Sheet covers on the side of a mobile robot need something firm to be screwed to, between and beyond two upright cross plates of its welded steel frame. Take the first plate's outer face as zero: the plates stand at 0 to 6 mm and 160 to 166 mm, with their edges in one plane, 6 mm behind the plane in which the covers lie. M5 screws come at 30 and 135 mm on the centre line, and at 205 mm, 12 mm above and below it; they pass 3 mm of sheet and can be reached only from outside. The wall to be backed is 52 mm high, a person may lean on the last pair of screws with 300 N, and 1,200 are made a year.

The covers' plane lies 6 mm in front of the cross plates' edges, so a flat bar of 6 mm S235, welded on those edges, fills the step exactly. It is laser-cut, then drilled and tapped in a jig. With 6 mm of thread an M5 screw holds without a nut, which nobody could reach from outside.

The rail is 52 mm high, like the wall it backs. It starts 8 mm before the first plate, which leaves room for a weld, and ends at 230 mm, 25 mm beyond the last screws.

That end is free from 166 mm on. A push of 300 N at 205 mm bends it at the second plate with 300 x 39 = 11.7 N m. The section there is 52 x 6 mm without holes, 312 mm³, so the stress is 38 MPa. A third support isn't needed.

CAD program (FreeCAD, mm):

```python
"""Cover rail. The first cross plate's outer face lies at x = 240, the screws' centre line at y = 0, and the plates' edges at z = 0."""

import FreeCAD as App
import Part
from FreeCAD import Vector

GROOVE_Z0, GROOVE_Z1 = 170, 222  # lower and upper edge of the wall that the rail backs
GROOVE_Z = (GROOVE_Z0 + GROOVE_Z1) / 2
CORNER_SCREW_Y = 445
CORNER_SCREW_Z = (GROOVE_Z - 12, GROOVE_Z + 12)
SIDE_SCREW_Y = (270, 375)
PLATE_T = 6
BAY_Y = 240  # the first cross plate's outer face
COVER_RAIL_Y = 470


def holes(d, points):
    return [Part.makeCylinder(d / 2, PLATE_T, Vector(x, y, 0)) for x, y in points]


rail = Part.makeBox(
    COVER_RAIL_Y - (BAY_Y - 8), GROOVE_Z1 - GROOVE_Z0, PLATE_T,
    Vector(BAY_Y - 8, GROOVE_Z0 - GROOVE_Z, 0),
)
corners = [e for e in rail.Edges if abs(e.CenterOfMass.z - PLATE_T / 2) < 1e-6]
rail = rail.makeFillet(3, corners)
rail = rail.cut(holes(5, [(y, 0) for y in SIDE_SCREW_Y] + [(CORNER_SCREW_Y, z - GROOVE_Z) for z in CORNER_SCREW_Z]))

result = rail
Part.show(result)
```
